We need the lid of a slide-in power supply: it closes the top and left side of a steel base and holds the mains inlet down. Measure in mm from left side (x), inlet face (y), underside (z).

- Case: 86.4 wide, 38.5 high, y −5 to 185.5; right of x 54, where the inlet sits, the front is at y 0. Bay roof: 1 above, 3 over the fan.
- M3 threads in the base, top: (81.2, 5.5), (81.2, 83), (81.2, 181.3), (49.3, −0.2). Left side, y/z: (7, 12), (179, 23.5). Screws: M3 × 4, 90° countersunk heads 5.4 wide, undercut to 0.55 deep; a standard head would land on the thread and stand proud.
- Fan: x 4.4–44.4, back to y 24.6, top at z 40.8.
- Inlet: body x 56.65–76.35, top at z 33.05, with a groove at y 0–1 for an edge to hold it.
- Two spring clips, 4.2 wide, at x 15.4 and 33.6, y 35; each hooks in 7 to 8.3 either side of its middle.
- Bay boss: notch 5 wide, 8 deep, at the rear, x 51.2.
- Labels 61 × 94 and 9 × 59 must not scrape.
- Under the roof: heat sinks at mains voltage reach z 36.2, so a 0.4 insulating film is stuck inside the lid. Through it the roof presses on the transformer's pad (x 18.5–43.5, y 136–151, top at z 37.1) and so holds the board down.

200,000 a year.

With 1 mm to the roof, nothing but the fan and clips may stand proud. The cover is 0.8 mm galvanised steel DX51D from a progressive die. Its six screw holes are countersunk 5.4 mm wide and 0.55 mm deep, so the heads lie flush.

The fan is taller than the case, so the roof is cut away round it with 0.7 to 1.1 mm to spare. A skirt closes the left side. At the front a lip folds down into the inlet's groove and stops 0.3 mm above its body; closing the lid therefore locks the inlet without a screw.

The labels sit in a 72 × 98 mm recess, embossed 0.4 mm deep with 45° sides. Its underside, at z 37.3, brings the film 0.2 mm into the transformer's pad. Four slots of 5 × 1.3 mm take the clips. The rear notch has rounded corners at its mouth to lead the boss in.

The model, in CadQuery:

```python
"""Cover."""

import math

import cadquery as cq

W, H, NOSE, REAR = 86.4, 38.5, -5, 185.5
T = 0.8  # sheet, and inside radius of its bends
B = 2 * T  # outside radius
TOP = H - T
STEP_X = 54
TAB_X = 45.6
STEP_SLIT = 1.2
COVER_SCREWS = [(81.2, 5.5), (81.2, 83), (81.2, 181.3), (49.3, -0.2)]
SIDE_SCREWS = [(7, 12), (179, 23.5)]
SINK_D = 5.4
SINK_H = 0.55
RECESS_AT, RECESS_SIZE, RECESS_H = (39.7, 114), (72, 98), 0.4
KEY_X, KEY_W, KEY_L = 51.2, 5, 8
CLIPS_X = (15.4, 33.6)
CLIP_Y = 35
CLIP_W = 4.2
CLIP_SPAN = 7
CLIP_SLOT = 1.3
FAN_L = 28
ISOLATOR_T = T
FAN_Y = NOSE + T + ISOLATOR_T
MID_Z = 19.25
BODY_SIZE = (19.7, 27.6)
INLET_PLAY = 0.3


def outline(*corners):
    """A flat shape from corners (u, v) or (u, v, radius)."""
    points = [c[:2] for c in corners]
    shape = cq.Sketch().polygon(points + points[:1])
    for u, v, radius in (c for c in corners if len(c) == 3):
        shape = shape.vertices(cq.selectors.NearestToPointSelector((u, v, 0))).fillet(radius).reset()
    return shape


def plate(workplane, *corners):
    return workplane.placeSketch(outline(*corners)).extrude(T)


def bend(start, end, toward):
    """A square bend about the line from start to end; toward points at its crown."""
    along = cq.Vector(*end) - cq.Vector(*start)
    inner, outer = T * math.sqrt(0.5), B * math.sqrt(0.5)
    return (
        cq.Workplane(cq.Plane(start, toward, along))
        .moveTo(inner, -inner)
        .threePointArc((T, 0), (inner, inner))
        .lineTo(outer, outer)
        .threePointArc((B, 0), (outer, -outer))
        .close()
        .extrude(along.Length)
    )


edge, lip, key = W - 0.2, STEP_X + STEP_SLIT + 0.2, KEY_W / 2
cut = FAN_Y + FAN_L + 0.7
cover = plate(
    cq.Workplane("XY", origin=(0, 0, TOP)),
    (B, NOSE), (3.3, NOSE, 0.4), (3.3, cut, 0.5), (TAB_X - 0.2, cut, 0.5), (TAB_X - 0.2, NOSE - 0.6, 1),
    (STEP_X, NOSE - 0.6, 1), (STEP_X, B + 1, 0.4), (lip, B + 1, 0.4), (lip, B), (edge, B), (edge, REAR, 0.5),
    (KEY_X + key, REAR, 1.5), (KEY_X + key, REAR - KEY_L, 1), (KEY_X - key, REAR - KEY_L, 1), (KEY_X - key, REAR, 1.5), (B, REAR),
)

# left skirt
cover = cover.union(bend((B, NOSE, H - B), (B, REAR, H - B), (-1, 0, 1)))
cover = cover.union(plate(cq.Workplane("YZ"), (NOSE, H - B), (NOSE, 1.4, 1), (REAR, 1.4, 1), (REAR, H - B)))

# lip that shuts the inlet in
lintel = MID_Z + BODY_SIZE[1] / 2 + INLET_PLAY
cover = cover.union(bend((lip, B, H - B), (W - T - 0.1, B, H - B), (0, -1, 1)))
cover = cover.union(
    plate(
        cq.Workplane("XZ", origin=(0, T, 0)),
        (lip, H - B), (lip + 2.2, H - B - 2.2, 0.5), (lip + 2.2, lintel, 0.5), (W - T - 0.1, lintel, 0.8), (W - T - 0.1, H - B),
    )
)

# label recess
label = cq.Sketch().rect(*[side + 2 * RECESS_H for side in RECESS_SIZE]).vertices().fillet(1 + RECESS_H).reset()
recess = cq.Workplane("XY", origin=(*RECESS_AT, TOP)).placeSketch(label).extrude(-RECESS_H, taper=45)
cover = cover.union(recess).cut(recess.translate((0, 0, T)))

clip_slots = (
    cq.Workplane("XY", origin=(0, 0, TOP))
    .pushPoints([(x, CLIP_Y + side * (CLIP_SPAN + CLIP_SLOT / 2)) for x in CLIPS_X for side in (-1, 1)])
    .rect(CLIP_W + 0.8, CLIP_SLOT)
    .extrude(T)
    .edges("|Z")
    .fillet(0.4)
)
cover = cover.cut(clip_slots)

result = (
    cover.copyWorkplane(cq.Workplane("XY", origin=(0, 0, H)))
    .pushPoints(COVER_SCREWS)
    .cskHole(SINK_D - 2 * SINK_H, SINK_D, 90, depth=T)
    .copyWorkplane(cq.Workplane("ZY"))
    .pushPoints([(z, y) for y, z in SIDE_SCREWS])
    .cskHole(SINK_D - 2 * SINK_H, SINK_D, 90, depth=T)
)
```
